This part closes the oil space of a robot's shoulder reducer and carries its servo motor, axis horizontal. Measured from the joint with the reducer's case, it fits a 375 mm pilot 7 mm high, which carries an O-ring, and twenty-four M12 screws on a 416 mm circle, which also clamp the case to the frame; the reducer's gears turn within 292 mm and stand 6 mm proud of the joint. The motor, 23 kg and 165 mm square, has a 130 mm pilot with an O-ring of its own, four M10 screws on a 190 mm circle and a 50 mm gear that must reach from 24 mm above the joint to 21 below it, its upper end lying 10 mm under the motor's face; peak reaction is 90 N m, oil must be filled and drained through M20 × 1.5 ports, and 1,200 are made a year.

The motor's 90 N m is small; what matters is a stiff, oil-tight ring under 24 screws. Ductile iron, sand-cast and milled, gives that at 1,200 a year.

The gear's position puts the motor's face 34 mm above the joint. The underside is hollowed to 9 mm, which clears the reducer's gears by 3. The motor's M10 threads are 12 mm deep, and even their drill points stop about 7 mm short of the oil, so they need no sealing.

The rim is 444 mm across and 20 high, but the screws only need 10 mm under their heads. Each sits in a cast scallop open to the edge, with a 22 mm spot face. That saves iron and leaves room for a straight driver.

Three ports lie on a radius of 160 mm. One is near the top and one near the bottom, so the reducer fills and drains without being moved.

The part in FreeCAD (millimetres):

```python
"""Motor flange. The joint with the reducer's case is z = 0, and +Z points to the motor; on the robot Z lies level and +Y points up."""

import math

import FreeCAD as App
import Part
from FreeCAD import Vector

DRAFT, STOCK = 1.5, 3
LEAD_IN = 1
EDGE_BREAK = 0.5  # off the mouths of the screws' spot faces
CHAMFER_MILL, CHAMFER_TIP = 10, 1.5  # its diameter, and how deep its point runs beside an edge
PITCH = {3: 0.5, 4: 0.7, 5: 0.8, 6: 1, 8: 1.25, 10: 1.5, 12: 1.75, 16: 2, 20: 2.5}
CLEAR = {3: 3.4, 4: 4.5, 5: 5.5, 6: 6.6, 8: 9, 10: 11, 12: 13.5, 16: 17.5, 20: 22}
FINE = 1.5  # pitch of the oil ports
CASE_D = 375
SHOULDER_RING, SHOULDER_BOLTS, FLANGE_RIM, FLANGE_HIGH, FLANGE_SEAT = 444, 416, 20, 34, 10
MAIN_MOTOR = {"pilot": 130, "bolts": 190}
UP = Vector(0, 0, 1)
DOWN = Vector(0, 0, -1)
ORIGIN = (0, 0, 0)


def polar(r, angle):
    return r * math.cos(math.radians(angle)), r * math.sin(math.radians(angle))


def circle_of(count, d, z, start=0):
    return [(*polar(d / 2, start + 360 * k / count), z) for k in range(count)]


def belt(z, *circles):
    """The outline that runs anticlockwise round circles (x, y, r); a negative radius is a hollow."""
    following = circles[1:] + circles[:1]
    headings = [
        math.atan2(y1 - y0, x1 - x0) + math.asin((r0 - r1) / math.hypot(x1 - x0, y1 - y0))
        for (x0, y0, r0), (x1, y1, r1) in zip(circles, following)
    ]

    def touch(circle, heading):
        x, y, r = circle
        return Vector(x + r * math.sin(heading), y - r * math.cos(heading), z)

    edges = []
    for i, circle in enumerate(circles):
        before, after = headings[i - 1], headings[i]
        turn = (after - before) % (2 * math.pi)
        if circle[2] < 0:
            turn -= 2 * math.pi
        start, middle, end = touch(circle, before), touch(circle, before + turn / 2), touch(circle, after)
        edges.append(Part.Arc(start, middle, end).toShape())
        edges.append(Part.LineSegment(end, touch(following[i], after)).toShape())
    return Part.Wire(edges)


def rounded(*corners):
    """A polygon of corners (r, height), or (r, height, radius) where they are round."""
    points = [Vector(c[0], 0, c[1]) for c in corners]
    bends = []
    for i, corner in enumerate(corners):
        p = points[i]
        if len(corner) == 2:
            bends.append((p, None, p))
            continue
        radius = corner[2]
        back = (points[i - 1] - p).normalize()
        ahead = (points[(i + 1) % len(points)] - p).normalize()
        half = back.getAngle(ahead) / 2
        reach = radius / math.tan(half)
        middle = p + (back + ahead).normalize() * (radius / math.sin(half) - radius)
        bends.append((p + back * reach, middle, p + ahead * reach))
    edges = []
    for (start, middle, end), following in zip(bends, bends[1:] + bends[:1]):
        if middle:
            edges.append(Part.Arc(start, middle, end).toShape())
        edges.append(Part.LineSegment(end, following[0]).toShape())
    return Part.Face(Part.Wire(edges))


def spun(*corners):
    """A section of corners (r, height) revolved about Z."""
    return rounded(*corners).revolve(Vector(0, 0, 0), UP, 360)


def cutters(spots, way, *section):
    """The metal that a machined feature takes away."""
    tool = spun(*section)
    return [tool.transformed(App.Placement(Vector(*spot), App.Rotation(UP, way)).toMatrix()) for spot in spots]


def facing(spots, way, d, inner=0, over=STOCK):
    return cutters(spots, way, (inner / 2, 0), (d / 2, 0), (d / 2, over + 1), (inner / 2, over + 1))


def seat(spots, way, d, depth):
    r = d / 2
    return cutters(spots, way, (0, 0), (r + LEAD_IN, 0), (r, -LEAD_IN), (r, -depth), (0, -depth))


def rim_chamfer(spots, way, d, out=1):
    """The chamfer round a faced boss, or with out = -1 round a mouth."""
    tip, half = d / 2 + out * (CHAMFER_TIP - LEAD_IN), CHAMFER_MILL / 2
    return cutters(spots, way, (tip, -CHAMFER_TIP), (tip + half, half - CHAMFER_TIP), (tip - half, half - CHAMFER_TIP))


def holes(spots, way, d, depth):
    return cutters(spots, way, (0, 0), (d / 2, 0), (d / 2, -depth), (0, -depth))


def tapped_holes(spots, way, d, depth, pitch):
    """Threaded holes; the drill's full diameter goes three pitches further than the thread."""
    r = d / 2
    core, deep = r - pitch / 2, depth + 3 * pitch
    return cutters(spots, way, (0, 2), (r, 2), (r, -depth), (core, -depth), (core, -deep), (0, -deep - 0.36 * core))


FLANGE_SCREWS = circle_of(24, SHOULDER_BOLTS, FLANGE_SEAT, 7.5)
MOTOR_SCREWS = circle_of(4, MAIN_MOTOR["bolts"], FLANGE_HIGH, 45)
SCALLOP_D, SCALLOP_FLOOR, SPOT_FACE, PLUG_SEAT = 32, FLANGE_SEAT + 2, 22, 34
OIL_PLUGS = [(*polar(160, angle), 22) for angle in (92, 155, 275)]
MOTOR_FLANGE_CUTS = [
    # joint face
    facing([ORIGIN], DOWN, SHOULDER_RING + 8, 356),
    rim_chamfer([ORIGIN], DOWN, SHOULDER_RING),
    # reducer pilot
    seat([ORIGIN], DOWN, CASE_D, 8),
    # motor face
    facing([(0, 0, FLANGE_HIGH)], UP, 250, 110),
    # motor pilot
    seat([(0, 0, FLANGE_HIGH)], UP, MAIN_MOTOR["pilot"], 27),
    # screw seats
    facing(FLANGE_SCREWS, UP, SPOT_FACE),
    rim_chamfer([(x, y, SCALLOP_FLOOR) for x, y, _ in FLANGE_SCREWS], UP, SPOT_FACE - 2 * (LEAD_IN - EDGE_BREAK), -1),
    # oil plug seats
    facing(OIL_PLUGS, UP, PLUG_SEAT, 0, 8),
    rim_chamfer([(x, y, z + 4) for x, y, z in OIL_PLUGS], UP, PLUG_SEAT, -1),
    # ring screws
    holes(FLANGE_SCREWS, UP, CLEAR[12], FLANGE_SEAT),
    # motor screws
    tapped_holes(MOTOR_SCREWS, UP, 10, 12, PITCH[10]),
    # oil ports
    tapped_holes(OIL_PLUGS, UP, 20, 14, FINE),
]


def motor_flange_casting():
    rim, top = SHOULDER_RING / 2, FLANGE_HIGH + STOCK
    flange = spun((60, 9), (181, 9, 3), (183, -STOCK), (rim, -STOCK), (rim - 1, FLANGE_RIM, 4), (194, FLANGE_RIM), (190, 24, 4), (122, 31, 4), (118, top), (61, top))
    scallop = ((0, 0, SCALLOP_D / 2), (10.5, -16, -3), (20, -20, 5), (20, 20, 5), (10.5, 16, -3))  # its horns are round where it opens to the rim
    inset = 14 * math.tan(math.radians(DRAFT))
    floor = belt(SCALLOP_FLOOR, *[(x, y, r - inset) for x, y, r in scallop])
    mouth = belt(SCALLOP_FLOOR + 14, *scallop)
    recess = Part.makeLoft([floor, mouth], True, True)
    recesses = []
    for k in range(len(FLANGE_SCREWS)):
        angle = 7.5 + 360 * k / len(FLANGE_SCREWS)
        place = App.Placement(Vector(*polar(SHOULDER_BOLTS / 2, angle), 0), App.Rotation(UP, angle))
        recesses.append(recess.transformed(place.toMatrix()))
    return flange.cut(recesses)


piece = motor_flange_casting()
for tools in MOTOR_FLANGE_CUTS:
    piece = piece.cut(tools)

result = piece.removeSplitter()
Part.show(result)
```
